Each climbing arm of a tracked robot is an aluminium plate, 6 mm thick, that needs a hub to fix it to its shaft. Taking the outer face of the wheel's last bearing as zero, the 30 mm shaft runs to 53 mm and has two opposite keys, 8 × 7 × 50 mm, centred at 26.5 mm; the plate's inner face lies at 32 mm. A bolted end cap presses the hub against the bearing's inner ring, which is 40 mm across. A sprocket with a 54 mm bore turns freely round the first 8 mm. If only one arm touches the ground, it takes the drive's whole peak of 550 N m. It works in water and grit, and two per robot make 40 a year.

The torque sets the length and the steel. 550 N m is 36.7 kN at the shaft's surface. On two 50 mm keys, counted as one and a half, that is 36,700 / (1.5 × 42 × 3), or about 195 MPa. 42CrMo4 bears that; the plate's aluminium in reversing load would not for long.

The hub is 54 mm long, 1 mm past the shaft, so the cap clamps it. Its first 2 mm are only 40 mm across, to press on the bearing's inner ring alone. The 50 mm body then clears the turning sprocket by 2 mm all round and runs on through the plate, which it centres.

A 92 mm flange, 10 mm thick, backs the plate. Six 8 mm dowels on a 76 mm circle carry the torque: 550 / 0.038 / 6 = 2.4 kN each, or 50 MPa in the plate. Six M6 threads between them clamp. It is turned, broached and zinc-plated, as 42CrMo4 rusts in water; the dowel holes are reamed through both pieces together.

The part in CadQuery (millimetres):

```python
"""Flipper hub."""

import cadquery as cq

LEAD = 0.5  # lead-in chamfer
DOWEL = 8  # ISO 2338 m6, in holes that are reamed H7 through both pieces, once these are screwed together
KEYS = {20: (6, 6, 3.5, 2.8), 25: (8, 7, 4, 3.3), 30: (8, 7, 4, 3.3)}  # DIN 6885 A by shaft: width, height, depth in the shaft, in the hub
FLIPPER_CHAIN_X = 288
AXLE_D = 30
RING_T = 8
FRONT_HUB_END = FLIPPER_CHAIN_X - RING_T / 2
FLIPPER_X = 316
FLIPPER_PCD = 76
FLIPPER_HUB_D, FLIPPER_HUB_FLANGE, FLIPPER_HUB_END = 50, (92, 10), 338

FLIPPER_DOWELS = (FLIPPER_PCD / 2, 0, 360, 6)  # they bear the drive's whole peak at 50 MPa in the plate; the screws between them only clamp


def make_flipper_hub():
    """It runs through the plate, and is long enough for two keys that bear the drive's whole peak at 195 MPa. Z is the distance from the robot's middle plane; the bearing's outer face, the brief's zero, lies at 284."""
    r, flange, t = FLIPPER_HUB_D / 2, FLIPPER_HUB_FLANGE[0] / 2, FLIPPER_HUB_FLANGE[1]
    inner, outer = cq.selectors.RadiusNthSelector(0), cq.selectors.RadiusNthSelector(-1)
    hub = (
        cq.Workplane("XZ")
        .polyline([
            (AXLE_D / 2, FRONT_HUB_END), (20, FRONT_HUB_END), (20, FRONT_HUB_END + 2), (r, FRONT_HUB_END + 4),
            (r, FLIPPER_X - t), (flange, FLIPPER_X - t), (flange, FLIPPER_X), (r, FLIPPER_X),
            (r, FLIPPER_HUB_END), (AXLE_D / 2, FLIPPER_HUB_END),
        ])
        .close()
        .revolve(360, (0, 0), (0, 1))
    )
    hub = hub.faces("<Z").edges().chamfer(LEAD)
    hub = hub.edges("%CIRCLE").edges(outer).chamfer(1)
    hub = hub.faces(">Z").edges(outer).chamfer(1)
    hub = hub.faces(">Z").edges(inner).chamfer(LEAD)

    width, _, _, depth = KEYS[AXLE_D]
    keyways = (
        cq.Workplane("XY", origin=(0, 0, FRONT_HUB_END))
        .rect(AXLE_D + 2 * depth, width)
        .extrude(FLIPPER_HUB_END - FRONT_HUB_END)
    )
    return (
        hub.cut(keyways)
        .copyWorkplane(cq.Workplane("XY", origin=(0, 0, FLIPPER_X)))
        .polarArray(FLIPPER_PCD / 2, 30, 360, 6)
        .hole(6, t)
        .copyWorkplane(cq.Workplane("XY", origin=(0, 0, FLIPPER_X)))
        .polarArray(*FLIPPER_DOWELS)
        .hole(DOWEL, t)
    )


result = make_flipper_hub()
```
